A robot couples to a cart with sprung upright pins. On each pin, one piece must hold the spring's upper end and show a sensor that the pin is seated. Datum: the spring's upper end, on the pin's axis.

1. Pin: ground shank, 19.95 mm. A retaining ring, 1.2 mm thick, sits 4 mm above the datum and takes the upward push.
2. Spring: 27 mm outside, pushing with up to 109 N.
3. Sensor: inductive for steel, 12 mm across, its face 21 mm from the axis. With the pin seated, its middle is 5 mm below the datum. It is sure to respond up to 3.2 mm.
4. The pin may ride 3 mm up or down and must still read as seated.
5. Room: a fixed housing comes down to 7 mm above the datum, and a bar comes up to 17 mm below it. On one side the bar curves up further, to 15.7 mm below the datum at 19 mm from the axis.
6. The pin may turn.
7. 120 a year.

Because the pin may turn, the target has to be round. A turned steel cup serves as both flag and spring seat, so no separate bracket can work loose. Free-cutting steel suits turning, and the sensor needs steel.

The outside is 38 mm, which leaves 21 - 19 = 2 mm to the sensor, with 1.2 mm in hand before its assured range ends. The bore is 20.05 mm on the ground shank, so play shifts the gap by only 0.05 mm. Rim and bore are turned in one chucking, which keeps them true to each other.

The height follows from the ride: 12 mm of sensor plus 3 mm each way makes 18 mm. The cup reaches from 4 mm above the datum to 14 mm below it, and so stays 3 mm clear of the bar's flat, and 15.7 - 14 = 1.7 mm clear where the bar curves up.

Inside, 28 mm gives the spring 0.5 mm all round and keeps it central. The 4 mm web passes its push to the ring.

The part in build123d (millimetres):

```python
"""Pin flag. Origin in the spring's seat."""

from build123d import *

BAR_SEAT_D = 28
FLAG_D, FLAG_H, FLAG_WEB, FLAG_BORE = 38, 18, 4, 20.05  # the flag is the spring's upper seat: a cup that the ground shank centres


def outline(*points):
    with BuildSketch() as shape:
        with BuildLine():
            Polyline(*points, close=True)
        make_face()
    return shape.sketch


def turned(*points):
    """A solid of revolution about z through these (diameter, z) corners."""
    with BuildPart() as solid:
        with BuildSketch(Plane.XZ):
            add(outline(*[(d / 2, z) for d, z in points]))
        revolve(axis=Axis.Z)
    return solid.part


FLAG_RIM = FLAG_WEB - FLAG_H
FLAG_OUTSIDE = [(FLAG_D - 1, FLAG_RIM), (FLAG_D, FLAG_RIM + 0.5), (FLAG_D, FLAG_WEB - 0.5), (FLAG_D - 1, FLAG_WEB)]
FLAG_INSIDE = [(BAR_SEAT_D + 2, FLAG_RIM), (BAR_SEAT_D, FLAG_RIM + 1), (BAR_SEAT_D, 0), (FLAG_BORE, 0), (FLAG_BORE, FLAG_WEB - 0.3), (FLAG_BORE + 0.6, FLAG_WEB)]

result = turned(*FLAG_OUTSIDE, *reversed(FLAG_INSIDE))
```
